- Closes the driven end of a flail head, and carries rotor, motor, roller and runner. Datum: the rotor's axis; minus is forward or down.
- Rotor: 35 mm journal, bearing on four M12, 92 mm square. The rotor goes in from below.
- Motor support: 80 mm spigot, four M10 on a 96 mm square, 260 mm up a belt line that rises rearward at 55 degrees. It slides to tension the belt.
- Belt guard: two M8 on that line, at 100 and 150 mm.
- Roller bracket inside: M12 at (197, -25) and (197, -75). Its axle bolt's head, at (197, -146) or up to 50 lower, stands into the plate.
- Runner outside: M8 at (-298, -70) and (72, -135), flush inside. A filler on it, 38 mm wide, shuts the rotor's slot under the journal.
- Flap rod: 14 mm at (-325, 21).
- The head's shell reaches 175 up.
- Loads: about 6 kN at the bearing if a hammer is lost; 4.8 kN up at the runner.
- 200 a year.

Nearly all these loads lie in the plate's own plane, so 6 mm S355 carries them. The runner's 4.8 kN on two M8 screws is 80 MPa in the holes, where half the countersink's depth is taken off and 3.77 mm of plate bears.

The plate is laser-cut with all its openings at once, which puts bearing, motor and roller in line without machining. A slot 40 mm wide runs from the rotor's axis out through the lower edge, so the finished rotor is lifted in with its bearings on. Above the shell the plate grows an ear along the belt line for the motor. The spigot's hole and its four bolt holes are slots 28 mm longer than round, and that travel tensions the belt.

A second open slot, 28 mm wide, clears the roller's bolt head at every height. The runner's holes are countersunk from inside, because the flaps swing past there. The outer edges are chamfered 0.3 mm after cutting, though the program draws them square, and the plate is powder-coated with the welded head.

CAD program (OpenSCAD, mm):

```openscad
/*
Drive end plate, drawn along the machine's axes with the middle of its thickness at x = 0: x is outward, y backward and z up.

The rotor's axis, from which the brief measures, is at y = -1172, z = 215.
*/

$fn = 96;
eps = 0.01;

CLEAR_8 = 9;
CLEAR_10 = 11;
CLEAR_12 = 13;
SUNK_HEAD_8 = 17.92;  // ISO 10642
END_T = 6;
END_REAR = -935;
HEAD_TOP = 390;
FLAP_ROD = [-1497, 236];
FLAP_ROD_D = 14;
FLAP_ROD_HOLE = FLAP_ROD_D + 0.5;
SKID_BOLTS = [[-1470, 145], [-1100, 80]];
ROTOR = [-1172, 215];
JOURNAL_D = 35;
FLANGE_BOLTS = 92;
ROTOR_SLOT = JOURNAL_D + 5;
TRAIL = [-975, 69];
TRAIL_HOLES = [for (k = [0:4]) [TRAIL[0], 140 + 25 * k]];  // three cutting heights, 25 apart
TRAIL_BOLTS = [TRAIL_HOLES[0], TRAIL_HOLES[2]];
BELT_ANGLE = 55;
BELT_CENTRES = 260;
BELT_SLOT = 28;
GUARD_HALF = 80;
GUARD_END = 85;
GUARD_POSTS = [100, 150];
SUPPORT_BOLTS = 96;
SUPPORT_PILOT = 80;

// The four points of a square bolt pattern.
function bolt_square(wide) = [for (u = [-1, 1], v = [-1, 1]) [u, v] * wide / 2];

function unit(v) = v / norm(v);

// Points of the arc that rounds a corner.
function blend(before, corner, after, radius) =
    let (
        a = unit(before - corner),
        b = unit(after - corner),
        half = acos(a * b) / 2,
        leg = radius / tan(half),
        centre = corner + unit(a + b) * radius / sin(half),
        from = corner + a * leg - centre,
        to = corner + b * leg - centre,
        sweep = sign(cross(from, to)) * (180 - 2 * half),
        first = atan2(from[1], from[0]),
        steps = max(2, ceil($fn * abs(sweep) / 360))
    )
    [for (k = [0:steps])
        let (t = first + sweep * k / steps)
        centre + radius * [cos(t), sin(t)]];

// A face through corners [u, v, radius].
module outline(corners) {
    n = len(corners);
    points = [for (c = corners) [c[0], c[1]]];
    polygon([
        for (k = [0:n - 1])
            each blend(points[(k + n - 1) % n], points[k], points[(k + 1) % n], corners[k][2])
    ]);
}

module holes(diameter, points) {
    for (p = points)
        translate(p) circle(d = diameter);
}

// A slot along x, by the distance between its end centres.
module slot(centres, wide) {
    hull()
        for (u = [-1, 1])
            translate([u * centres / 2, 0]) circle(d = wide);
}

// Where a point of the belt's frame lies in the side view: from the rotor toward the motor.
function spot(u, v) = ROTOR + [
    u * cos(BELT_ANGLE) - v * sin(BELT_ANGLE),
    u * sin(BELT_ANGLE) + v * cos(BELT_ANGLE)
];

module motor_seat() {
    translate(spot(BELT_CENTRES, 0)) rotate(BELT_ANGLE) {
        slot(BELT_SLOT, SUPPORT_PILOT + 1);
        for (p = bolt_square(SUPPORT_BOLTS))
            translate(p) slot(BELT_SLOT, CLEAR_10);
    }
    holes(CLEAR_8, [for (u = GUARD_POSTS) spot(u, 0)]);
}

end = BELT_CENTRES + GUARD_END;
ear = [
    for (p = [[end, -GUARD_HALF], [end, GUARD_HALF], [165, GUARD_HALF]])
        [each spot(p[0], p[1]), 6]
];

// The plate's side view. The rotor's journal comes up through the slot.
module profile() {
    difference() {
        outline([
            [-1534, 304, 24],
            [-1534, 205, 20],
            [-1506, 80, 20],
            [END_REAR, 50, 15],
            [END_REAR, 400, 30],
            each ear,
            [-1290, HEAD_TOP + 8, 20],
            [-1410, 304, 30]
        ]);
        translate(ROTOR - [0, 100]) rotate(90) slot(200, ROTOR_SLOT);
        holes(CLEAR_12, [for (p = bolt_square(FLANGE_BOLTS)) ROTOR + p]);
        holes(CLEAR_12, TRAIL_BOLTS);
        translate(TRAIL - [0, 20]) rotate(90) slot(40, 28);  // for the head of the roller's bolt
        holes(CLEAR_8, SKID_BOLTS);
        holes(FLAP_ROD_HOLE, [FLAP_ROD]);
        motor_seat();
    }
}

module end_plate() {
    difference() {
        rotate([90, 0, 90])
            linear_extrude(END_T, center = true) profile();
        // flush, as the flaps swing past
        for (p = SKID_BOLTS)
            translate([-END_T / 2 - eps, p[0], p[1]])
                rotate([0, 90, 0])
                    cylinder(h = SUNK_HEAD_8 / 2 + eps, r1 = SUNK_HEAD_8 / 2 + eps, r2 = 0);
    }
}

end_plate();
```
